This panel closes the back of a desktop printer's shell and carries its rear cover and the back of its electrics bay. 400 a year, indoor use. Sizes in mm from the lower left corner, seen from the front.

- Outline: 510 × 590, both right corners of radius 40, to meet the shell's skins. These are 2 mm 430 stainless, joined permanently along the edge.
- Cover fixings, M4: x 16 and 482 at z 60, 295 and 530; also x 151 and 231 at z 562, where a 1 kg spool may hang.
- Bay back fixings, M4: x 34 and 468 at z 35, 140 and 245. That plate covers x 28 to 474, z 6 to 276.
- Through the bay's back, a fitter must pass a 215 × 115 × 30 power supply and reach its terminals.
- Hands must reach a drive shaft at z 297 and the mechanism above it.

The panel is welded to 430 stainless skins, so it is the same 2 mm sheet, laser cut flat with no bends. A cut outline costs no tooling.

Two openings do the access work. The lower one, 416 × 254, is as large as the bay's back plate can cover while leaving a rim for its screws: their centres lie 9 mm outside the opening. The upper one, 375 × 245, starts at z 295, level with the drive shaft. A 27 mm web stays between the two and ties the sides together. Corner radii of 4 and 20 mm avoid sharp notches. The laser leaves sharp edges, and these can cut a hand that reaches in, so both openings are chamfered by 0.3 mm on both faces before welding and coating.

Two millimetres is too thin for a useful M4 thread, so the 14 fixing points are 5.4 mm holes for self-clinching nuts. These must be the hardened kind, since plain ones don't bite into stainless. Nuts go in before welding, and the powder coat follows it.

The part in build123d (millimetres):

```python
"""Rear panel. x = 0 is 227 to the right of its left edge, z = 0 is 50 below its lower edge, and y = 0 is its front face."""

from build123d import *

SHEET = 2
EDGE_BREAK = 0.3  # cut edges that a hand meets are chamfered by this much before welding and coating
LEFT = -227
RIGHT = 283
BOTTOM = 50
HEIGHT = 640
MID_Z = (BOTTOM + HEIGHT) / 2
CORNER = 40
OPENING_W, OPENING_H, OPENING_R = 375, 490, 20
REAR_SILL, BAY_OPENING = 345, (-184, 232, 64, 318)  # the rear panel's two openings
FEED_HOLE = (-36, 310)
SPOOL_SCREWS = [(FEED_HOLE[0] + x, 612) for x in (-40, 40)]
REAR_STANDOFFS = [(x, z) for x in (-211, 255) for z in (110, MID_Z, 580)] + SPOOL_SCREWS
BAY_SCREWS = [(x, z) for x in (BAY_OPENING[0] - 9, BAY_OPENING[1] + 9) for z in (85, 190, 295)]
PY = (0, 1, 0)
BASE = (Align.CENTER, Align.CENTER, Align.MIN)
CLINCH = {3: (4.2, 6.3, 1.5), 4: (5.4, 7.9, 2), 6: (8.7, 11, 4)}  # self-clinching nuts: hole, body, height


def facing(point, way, x=None):
    return Plane(point, x_dir=x, z_dir=way).location


def patch(x0, x1, y0, y1, r=0, mode=Mode.ADD):
    with Locations(((x0 + x1) / 2, (y0 + y1) / 2)):
        RectangleRounded(x1 - x0, y1 - y0, r, mode=mode) if r else Rectangle(x1 - x0, y1 - y0, mode=mode)


def boss(d, length, way, *points, mode=Mode.ADD):
    with Locations(*[facing(p, way) for p in points]):
        Cylinder(d / 2, length, align=BASE, mode=mode)


def hole(d, depth, way, *points):
    boss(d, depth, way, *points, mode=Mode.SUBTRACT)


def shell_outline(inset=0):
    with BuildSketch() as outline:
        patch(LEFT, RIGHT - inset, BOTTOM + inset, HEIGHT - inset)
        fillet(outline.vertices().group_by(Axis.X)[-1], CORNER - inset)
    return outline.sketch


def end_panel(sill):
    with BuildPart() as panel:
        with BuildSketch(Plane.XZ):
            add(shell_outline())
            patch(-OPENING_W / 2, OPENING_W / 2, sill, MID_Z + OPENING_H / 2, OPENING_R, Mode.SUBTRACT)
        extrude(amount=-SHEET)
    return panel.part


with BuildPart() as panel:
    add(end_panel(REAR_SILL))
    with BuildSketch(Plane.XZ):  # a driver reaches every terminal of the bay through this opening
        patch(*BAY_OPENING, r=4)
    extrude(amount=-SHEET, mode=Mode.SUBTRACT)
    # Both openings, on both faces; the nuts' holes are cut afterwards and stay square
    chamfer([e for f in panel.faces().filter_by(Axis.Y) for rim in f.inner_wires() for e in rim.edges()], EDGE_BREAK)
    hole(CLINCH[4][0], SHEET, PY, *[(x, 0, z) for x, z in REAR_STANDOFFS + BAY_SCREWS])

result = panel.part
```
